A steel plate 230 mm wide, 10 mm thick and 2,129 mm high carries one guide rail of a saw's lifting hood, and needs stiffening from behind because it is bolted to the machine only near its inner edge, from 84 to 1,764 mm above its foot. With the hood raised, the upper guide carriage pulls the plate forward with 0.7 kN at 2,014 mm. Holes and slots take up the plate's back except for the outermost 18 mm, the edge of a cabinet panel lies 2 mm outside the outer edge, and 150 mm is free behind, except 1,827 mm above the foot: there the cabinet's roof crosses, with a notch for the stiffener that reaches 72 mm back from the plate, and from 2 mm outside its outer edge to 16 mm inside; the hall is dry on this side, and 80 are needed a year, one for each of the two plates in a saw.

The carriage pulls 250 mm above the last bolt. Alone, the plate would bend there by 700 N x 250³ / (3 E x 19,200 mm⁴) = 0.9 mm, enough to disturb the rail.

A bar on edge puts material where it works. At 70 x 10 mm, it raises the section's second moment of area from 19,200 to about 1.16 million mm⁴, some 60 times, if the whole plate width acts with it.

The bar sits flush with the plate's outer edge. Its 10 mm thickness fits the 18 mm free strip and keeps the 2 mm gap to the cabinet. Its 70 mm depth ends 2 mm short of the back of the roof's notch, so a deeper bar would need a deeper notch.

It runs the full 2,129 mm, so the plate's unbolted outer side is held straight all the way down. S235 flat bar welds readily to the plate, and this shape needs only a saw cut at each end. The pair is powder coated after welding.

The part in build123d (millimetres):

```python
"""Upright rib. z counts from the hall floor, so the plate's foot is at 386; y = 0 is the plate's back."""

from build123d import *

UPRIGHT_T = 10
UPRIGHT_LOW = 386
UPRIGHT_TOP = 2515
UPRIGHT_RIB = 70
ADD = Mode.ADD


def about(middle, half):
    return middle - half, middle + half


def block(xs, ys, zs, mode=ADD):
    with Locations([tuple(sum(span) / 2 for span in (xs, ys, zs))]):
        Box(*(abs(b - a) for a, b in (xs, ys, zs)), mode=mode)


with BuildPart() as rib:
    block(about(0, UPRIGHT_T / 2), (0, UPRIGHT_RIB), (UPRIGHT_LOW, UPRIGHT_TOP))

result = rib.part
```
